- Four of these centre a round ABS lid on the drum that it closes, and must guide it in when it is put on askew.
- Datum: the lid's axis and the underside of its flat top.
- The drum's upper edge lies 4.2 mm below the datum. Its inside has a radius of 185.4 mm there, and narrows by 1° downward.
- The lid's own rim comes down outside the locator, with an inside radius of 185.5 mm; the corner inside it has a radius of about 3 mm.
- Sideways play of the lid: about 1 mm.
- Load: the lid and what it carries weigh 0.75 kg. A knock of four times that weight, 30 N, may land on one locator.
- They sit under the lid, out of sight, in splashes of disinfectant.
- 1,200 a year.

At 1,200 a year, a small injection mould makes sense for a simple hook. ABS bonds to the ABS lid with solvent glue.

The locator is an angle, 16 wide and 2.5 thick. One leg reaches 18 mm along the lid, and its flat 14 mm are the bonding face. The other hangs down 17 mm at a radius of 184.4, 1 mm inside the drum. It is upright for the first 10 mm; the last 7 lean in by 2, and that slope catches the drum's edge when the lid comes down off centre. A 4 mm radius on the outer corner clears the round inside the lid's rim.

With the lid seated, 30 N bears at the end of the upright part, 8.75 mm below the leg's middle, and the bend sees 263 N·mm on 16.7 mm³, or 16 MPa. While the lid comes down, the drum's edge may strike the tip, 15.75 mm below the leg's middle: that makes 473 N·mm, or 28 MPa, still under the 40 MPa or so at which ABS yields. A 1.5 mm round fills the inner corner. The mould parts down the middle of the width, with 0.7° of draft to each side.

The part in CadQuery (millimetres):

```python
"""Lid locator. Bonded under the lid; centres it in the drum, whose outside is TANK_COVER.

The z axis is the lid's axis; the underside of the lid's flat top, the brief's datum, lies at z = 781.2.
"""

import math
import cadquery as cq

BOND = 0.1  # glue line
MOULD_T = 2.5
DRAFT = 0.7
HOUSING_TOP = 532
TANK_COVER_SEAM = 777
TANK_COVER_TOP = 784
TANK_COVER = ((184, HOUSING_TOP), (188.4, TANK_COVER_SEAM))  # one degree of draft
TANK_COVER_T = 3
TANK_LID_T = 2.8
LOCATOR_PLAY = 1


def rim_radius(profile, wall=0):
    """The radius at the profile's rim, one wall further in."""
    (r0, z0), (r1, z1) = profile
    return r1 - wall * math.hypot(r1 - r0, z1 - z0) / (z1 - z0)


top, r = TANK_COVER_TOP - TANK_LID_T - BOND / 2, rim_radius(TANK_COVER, TANK_COVER_T) - LOCATOR_PLAY
half_width = 8

side = (
    cq.Workplane("YZ", origin=(0, -r, top))
    .moveTo(18, 0)
    .lineTo(4, 0)
    .tangentArcPoint((0, -4), relative=False)
    .lineTo(0, -10)
    .lineTo(2, -17)
    .lineTo(2 + MOULD_T, -17)
    .lineTo(MOULD_T, -10)
    .lineTo(MOULD_T, -MOULD_T - 1.5)
    .tangentArcPoint((MOULD_T + 1.5, -MOULD_T), relative=False)
    .lineTo(18, -MOULD_T)
    .close()
    .val()
)

# drafted both ways from the middle
end = side.offset2D(-half_width * math.tan(math.radians(DRAFT)), "intersection")[0]
half = cq.Solid.makeLoft([side, end.moved(cq.Location((half_width, 0, 0)))])
locator = cq.Workplane(obj=half).mirror("YZ", union=True)

result = locator
```
